Each track wheel on our mower turns on two sealed 6204 bearings, 20 × 47 × 14 mm, on a fixed M20 bolt. I need the piece that keeps their inner rings apart. The wheel's shoulders set the bearings' facing sides 30 mm from each other. The inner rings are 28.6 mm across outside, and the wheel's bore between the shoulders is 40 mm.

The bolt is tightened to 150 N m, about 38 kN, and all of that passes through your piece while the wheel turns round it. It works in mud and water, behind the bearings' seals. There are eight wheels to a machine and 300 machines a year, so 2,400 pieces.

This is a column under the bolt's full pull, so its end faces matter most. I make it 27 mm outside, 20.5 mm inside and 30 mm long, turned from S355 tube and zinc-plated.

The 27 mm outside stays within the 28.6 mm inner ring, so the sleeve can't rub on a seal, and it leaves 6.5 mm all round to the turning wheel. The bore slides over the M20 bolt with 0.5 mm of play.

With 0.3 mm chamfers on the edges, each end face keeps about 198 mm². The inner ring's own corner takes 1 mm off its flat at the bore, so only the part outside 22 mm bears, about 167 mm². The 38 kN then presses at about 227 MPa, which S355 takes with a useful margin and S235 with almost none. The length has to match the shoulders' spacing: a short sleeve would let the bolt load the balls sideways.

The model, in OpenSCAD:

```openscad
// Wheel sleeve.

$fn = 96;

CLEAR_20 = 20.5;
WHEEL_SHOULDER = 15;
CHAMFER = 0.3;

module sleeve(d, bore, length, c = CHAMFER) {
    rotate_extrude()
        polygon([
            [bore / 2 + c, 0],
            [d / 2 - c, 0],
            [d / 2, c],
            [d / 2, length - c],
            [d / 2 - c, length],
            [bore / 2 + c, length],
            [bore / 2, length - c],
            [bore / 2, c]
        ]);
}

sleeve(27, CLEAR_20, 2 * WHEEL_SHOULDER);
```
